This hood covers a motor frame's earth screw and lead slot, turns the six wires that start there toward the shaft end, and holds a 40 N pull. From the frame's 15 mm wide top flat, midway between two M2 threads 15 mm apart across it: the slot, 11.2 mm across and 5.2 mm along, is centred 6 mm behind; the earth screw, 0.7 mm behind, stands 3.4 mm high; a rubber flange 12.6 mm wide, from 6.45 mm in front to 8.95 mm behind, is to be squeezed from 1 to 0.8 mm. The leads leave in two rows, 4.2 and 6.4 mm up and 6.4 mm wide, through a grommet with a 1.2 mm flange, backed by a loose comb 10.2 mm wide and 1.8 mm thick; the flat rounds off by 3 mm at its sides, the tie bolts' holes run 2.4 mm under it, below the threads, height is free to 17 mm, there is oil mist, and 50,000 are needed a year.

One moulding in glass-filled, flame-retardant PBT does it, provided that it leaves the mould without slides. So everything inside opens downward, and the walls lean by 2°.

- **Hood:** 12.8 mm wide, 10 mm high and 15.5 mm long, with 1.2 mm walls. The room is 8.8 mm high, over leads that reach 7.2 mm.
- **Mouth:** 8.6 x 8 mm, and open to the foot, so the core that forms the room also forms the mouth.
- **Pull:** the grommet's flange and the comb lie behind the front wall, which takes the leads' pull. Two ribs behind the comb stop it from moving inward. The ribs are 6.7 mm high and would drag on the core if they stood straight, so their free faces lean by 0.5°, which takes 0.06 mm off each at the foot.
- **Seal:** the rim stands 0.8 mm above the flat, while two ears rest on the frame itself. The screws therefore can't crush the rubber further.
- **Ears:** they follow the frame's rounded shoulders and are 7.8 mm high, so M2 x 10 screws reach 2.2 mm into the frame. That is short, and calls for a low tightening torque, but the next length, 12 mm, would strike the tie bolts.

The model, in build123d:

```python
"""Power outlet."""

import math
from build123d import *

FLANGE = 38
BODY_R = FLANGE / 2
FLAT_W, SHOULDER_R = 15, 3  # the flat on top, and the shoulders over the tie bolts
M2_HOLE = 2.2
OUTLET_SCREWS, OUTLET_W, OUTLET_DRAFT, OUTLET_WALL, SADDLE = 15, 20, 2, 1.2, 1
PAD_GAP = 0.8
HOOD_FRONT = -6.5
HOOD_REAR = 9
HOOD_W = 12.8
HOOD_H = 10
EAR_H = 7.8
MOUTH_W, MOUTH_H, GROMMET_T = 8.6, 8, 1.2
CLAMP_T = 1.8
CLAMP_PLAY = 0.05
UP = (Align.CENTER, Align.CENTER, Align.MIN)


def polar(radius, angle):
    return radius * math.cos(math.radians(angle)), radius * math.sin(math.radians(angle))


def body_section(z=0, inset=0):
    """The body's outline: round, with flats above and below and a shoulder over each tie bolt."""
    x, y = FLAT_W / 2, BODY_R - SHOULDER_R
    slope = math.degrees(math.atan2(y, x) - math.acos((BODY_R - SHOULDER_R) / math.hypot(x, y)))
    big, small = BODY_R - inset, SHOULDER_R - inset
    foot, knee = Vector(polar(big, slope)), Vector(x, y) + Vector(polar(small, slope))
    with BuildSketch(Plane.XY.offset(z)) as section:
        with BuildLine():
            ThreePointArc((foot.X, -foot.Y), (big, 0), foot)
            for side in (1, -1):
                Line((foot.X, side * foot.Y), (knee.X, side * knee.Y))
                RadiusArc((knee.X, side * knee.Y), (x, side * big), -side * small)
            mirror(about=Plane.YZ)
            for side in (1, -1):
                Line((-x, side * big), (x, side * big))
        make_face()
    return section.sketch


def arch(x0, x1, width, height, radius, z=0):
    """A drafted block from x0 to x1, with its two long top edges rounded."""
    with BuildPart() as block:
        with BuildSketch(Plane.XY.offset(z)):
            with Locations(((x0 + x1) / 2, 0)):
                Rectangle(x1 - x0, width)
        extrude(amount=height - z, taper=OUTLET_DRAFT)
        fillet(block.edges().filter_by(Axis.X).group_by(Axis.Z)[-1], radius)
    return block.part


def body_under(top):
    """The motor's body as an outlet meets it, when the outlet's seat lies top above the axis."""
    with BuildPart() as body:
        with BuildSketch(Plane.YZ.offset(-FLANGE / 2)):
            with Locations((0, -top)):
                add(body_section())
            Rectangle(2 * FLANGE, 2 * FLANGE, align=(Align.CENTER, Align.MAX), mode=Mode.INTERSECT)
        extrude(amount=FLANGE)
    return body.part


HOOD_IN = HOOD_FRONT + OUTLET_WALL
GROMMET_AT = HOOD_IN + 0.2
CLAMP_AT = GROMMET_AT + GROMMET_T
ROOM_W, HOOD_RELIEF_W = HOOD_W - 2 * OUTLET_WALL, HOOD_W + 0.6

with BuildPart() as hood:
    add(arch(HOOD_FRONT, HOOD_REAR, HOOD_W, HOOD_H, 4.6))
    fillet([e for e in hood.faces().sort_by(Axis.X)[-1].edges() if e.center().Z > 1], 1.2)
    with BuildSketch(Plane.XY.offset(-SADDLE)):
        RectangleRounded(5.8, OUTLET_W + 0.4, 2)
    extrude(amount=EAR_H + SADDLE, taper=OUTLET_DRAFT)
    add(body_under(BODY_R), mode=Mode.SUBTRACT)
    Box(FLANGE, HOOD_RELIEF_W, PAD_GAP, align=UP, mode=Mode.SUBTRACT)  # the rim lies on the rubber flange, and the ears on the frame
    add(arch(HOOD_IN, HOOD_REAR - OUTLET_WALL, ROOM_W, HOOD_H - OUTLET_WALL, 3.4), mode=Mode.SUBTRACT)
    add(arch(HOOD_FRONT - 1, HOOD_IN + 1, MOUTH_W, MOUTH_H, 2.8), mode=Mode.SUBTRACT)
    for side in (1, -1):  # two ribs behind the comb, which thin toward the foot to leave the core
        with BuildSketch(Plane.XY.offset(7.5)):
            with Locations((CLAMP_AT + CLAMP_T + CLAMP_PLAY + 0.5, side * (ROOM_W / 2 - 0.4))):
                Rectangle(1, 1)
        extrude(amount=PAD_GAP - 7.5, taper=0.5)
    with Locations(*[(0, side * OUTLET_SCREWS / 2, -SADDLE) for side in (1, -1)]):
        Cone(M2_HOLE / 2, M2_HOLE / 2 + 0.1, EAR_H + SADDLE, align=UP, mode=Mode.SUBTRACT)

result = hood.part
```
